Our drone stands on two skids, each a 16 mm tube with a foot at either end. Please design that foot; we fit 800 a year.

It goes over the tube's square-cut end and must stay on without glue, so that a worn one can be changed in the field. The skid's axis should run 13.5 mm above the ground, because the aircraft should stand on its feet alone, with a gap under the tube and its fittings. Ground may be gravel, wet grass or a steel platform.

A level hard landing puts 44 N on each foot. A bad one on a single corner puts 177 N there. It lives outdoors, in sun and rain.

The foot has to cushion, grip wet surfaces and stand sunlight, and it has to hold on the tube by itself. EPDM rubber does all of that, and 800 a year of one simple shape justifies a small mould.

The axis height sets the outside at 27 mm. A blind bore of 15.4 mm stretches by 4 % over the 16 mm tube and grips it along 30 mm; a chamfer at the mouth helps it start. The closed end is 5 mm thick and covers the tube's cut edge.

Round the bore there is 5.8 mm of rubber to take the landing. Three round grooves, 1.3 mm deep, give edges that bite on wet ground and leave 4.5 mm beneath them. The outer edges have R3, so they do not catch in grass or tear.

CAD program (CadQuery, mm):

```python
"""Bumper. Z runs along the skid's axis, from the open mouth at z = 0 to the closed end."""

import cadquery as cq

BUMPER_D, BUMPER_LENGTH, BUMPER_END, BUMPER_BORE = 27, 35, 5, 15.4
BUMPER_GROOVES, BUMPER_GROOVE_R = (9, 17.5, 26), 1.5

depth = BUMPER_LENGTH - BUMPER_END

grooves = (
    cq.Workplane("XZ")
    .pushPoints([(BUMPER_D / 2 + 0.2, z) for z in BUMPER_GROOVES])
    .circle(BUMPER_GROOVE_R)
    .revolve(360, (0, 0, 0), (0, 1, 0))
)

bore = (
    cq.Workplane("XZ")
    .polyline([
        (0, 0),
        (BUMPER_BORE / 2 + 0.8, 0),
        (BUMPER_BORE / 2, 0.8),
        (BUMPER_BORE / 2, depth),
        (0, depth),
    ])
    .close()
    .revolve(360, (0, 0, 0), (0, 1, 0))
)

bumper = (
    cq.Workplane("XY")
    .circle(BUMPER_D / 2)
    .extrude(BUMPER_LENGTH)
    .edges("%CIRCLE")
    .fillet(3)
    .cut(grooves)
    .cut(bore)
)

result = bumper
```
